- Leads spray liquid along the middle of an air nozzle to its jet, and holds the jet there.
- Datum: the back face of a resin swirl core; distances run forward.
- Core: 12 mm long, middle bore 10.2 mm. The stem is glued in, flush with the back.
- At the back: a push-in tube fitting, M5, thread 4 mm long.
- At the front: a brass jet, M5, tail 6 mm long (1.5 mm relief under the collar, then 4.5 mm of thread), standing 9 mm out of its seat. It is unscrewed for cleaning.
- The jet's tip must lie 3 mm inside the nozzle's mouth, which is at 52 mm.
- Liquid: crop chemicals at 3 bar, up to 1 L/min in use.
- Air must pass all round it.
- 240 a year.

The mouth sets the length: 52 − 3 − 9 = 40 mm. The core's bore sets the outside at 10 mm, which leaves 0.1 mm all round for the glue.

Crop chemicals run through it, and the jet is screwed in and out of it for years. Plastic threads would wear and brass would be soft, so I turn it from 303 stainless bar.

One 4.2 mm hole goes right through. That is the tap drill for M5, so the same hole takes both threads. Residue can still settle in the open turns, 2 mm of them behind the jet and 4 mm ahead of the fitting, so they are brushed out whenever the jet is off. Each thread is 8 mm deep, 2 mm more than the jet's tail needs, so the jet seats on its collar. The wall outside the threads is 2.5 mm, far more than 3 bar asks. Both ends are alike, so it can be glued in either way round.

Round all along, the stem couldn't be held while the jet is unscrewed: the core turns with it once the nozzle is open, and a spanner on the tube fitting could loosen that instead. So it has two flats for a second spanner, 8 mm across, from 16 to 24 mm; they leave 1.9 mm of wall outside the 4.2 mm hole. They lie midway along the stem, 4 mm clear of the core whichever end is glued in.

The part in CadQuery (millimetres):

```python
"""Jet stem. Leads the liquid from the tube's fitting through the swirl core to the jet"""

import cadquery as cq

NOZZLE_BACK = -26
NOZZLE_L = 54
NOZZLE_CAP_L = 52
NOZZLE_THREAD_L = 12
SWIRL_L = 12
STEM_D = 10
JET_D = 5

NOZZLE_FRONT = NOZZLE_BACK + NOZZLE_L
SHELL_END = NOZZLE_FRONT + NOZZLE_THREAD_L
SWIRL_AT = SHELL_END - SWIRL_L
CAP_END = NOZZLE_FRONT + NOZZLE_CAP_L
JET_L = 9
JET_TAIL = 6
STEM_BORE = 4.2
STEM_L, STEM_THREAD = CAP_END - SWIRL_AT - JET_L - 3, JET_TAIL + 2
FLATS_AF, FLATS_AT = 8, (16, 24)  # for the spanner that holds the stem while the jet is unscrewed

stem = (
    cq.Workplane("XY")
    .circle(STEM_D / 2)
    .extrude(STEM_L)
    .faces("<Z or >Z")
    .chamfer(0.5)
    .faces(">Z")
    .workplane()
    .hole(STEM_BORE)
    .faces("<Z")
    .workplane()
    .hole(JET_D, STEM_THREAD)
    .faces(">Z")
    .workplane()
    .hole(JET_D, STEM_THREAD)
)

flats = (
    cq.Workplane("XY", origin=(0, 0, sum(FLATS_AT) / 2))
    .rarray(FLATS_AF + STEM_D, 1, 2, 1)
    .box(STEM_D, STEM_D, FLATS_AT[1] - FLATS_AT[0])
)

result = stem.cut(flats)
```
